- Hangs a forward camera with two lamps under the nose of a drone. Datum: the flat face above that it bolts against, midway between the bolts.
- Two M4 bolts come down 15 mm either side of the middle, on a line across the drone. Their locknuts go underneath, and the bolts end 8.5 mm below the datum.
- Camera: 104 mm wide, 34 deep, 30 high, 67 g, with an M3 thread in the middle of each end. Its farthest corner, at the lens, is 25 mm from the line between those threads.
- The depot sets the camera's tilt to suit the work, and it must then stay put.
- Lowest point no more than 80 mm down.
- Vibration to 10 g; spray and dust.
- 500 a year.

With one screw at each end, the camera can tilt about its own middle if something holds both ends. That makes a U of sheet, cut by laser from 2 mm 5052-H32 and bent twice.

The legs are 104 mm apart inside, so the end screws clamp them straight onto the camera and friction keeps the tilt. The screw holes are 36.5 mm below the mounting face. The bolts take 8.5 mm of that, which leaves 28 mm for a camera that sweeps 25 mm, so it can be turned to any angle without touching them.

The strip is 20 mm wide, and the legs end 6.5 mm below the screws. The load is only 7 N at 10 g. Two 4.5 mm holes in the base take the bolts.

The model, in build123d:

```python
"""Camera yoke. It is fitted legs down."""

from build123d import *

M3_CLEAR = 3.4
M4_CLEAR = 4.5
PLATE_T, PLATE_GAP = 1.5, 40
PLATE_OUT = PLATE_GAP / 2 + PLATE_T
SHEET_T, SHEET_R = 2, 2
MOUNT_BOLT = (26, 15)
CAMERA = (104, 34, 30)
CAMERA_Z = -60
YOKE_W = 20
YOKE_DROP = 43
YOKE_Z = -PLATE_OUT - SHEET_T


def discs(plane, d, spots=((0, 0),), bore=0):
    with BuildSketch(plane) as sketch:
        with Locations(*spots):
            Circle(d / 2)
            if bore:
                Circle(bore / 2, mode=Mode.SUBTRACT)
    return sketch.sketch


def bent(plane, middle, thickness, radius):
    """The edge of a bent sheet, from the corners of its middle line."""
    with BuildSketch(plane) as sketch:
        with BuildLine():
            FilletPolyline(*middle, radius=radius + thickness / 2)
        trace(line_width=thickness)
    return sketch.sketch


def holes(plane, d, spots=((0, 0),), reach=60):
    """Holes that reach as far to both sides of the plane."""
    extrude(discs(plane, d, spots), reach, both=True, mode=Mode.SUBTRACT)


YOKE_LINE = [(side * (CAMERA[0] + SHEET_T) / 2, z) for side, z in ((-1, YOKE_DROP), (-1, SHEET_T / 2), (1, SHEET_T / 2), (1, YOKE_DROP))]

with BuildPart() as yoke:
    extrude(bent(Plane.XZ, YOKE_LINE, SHEET_T, SHEET_R), YOKE_W / 2, both=True)
    holes(Plane.XY, M4_CLEAR, [(-MOUNT_BOLT[1], 0), (MOUNT_BOLT[1], 0)])
    holes(Plane.YZ, M3_CLEAR, [(0, YOKE_Z - CAMERA_Z)])

result = yoke.part
```
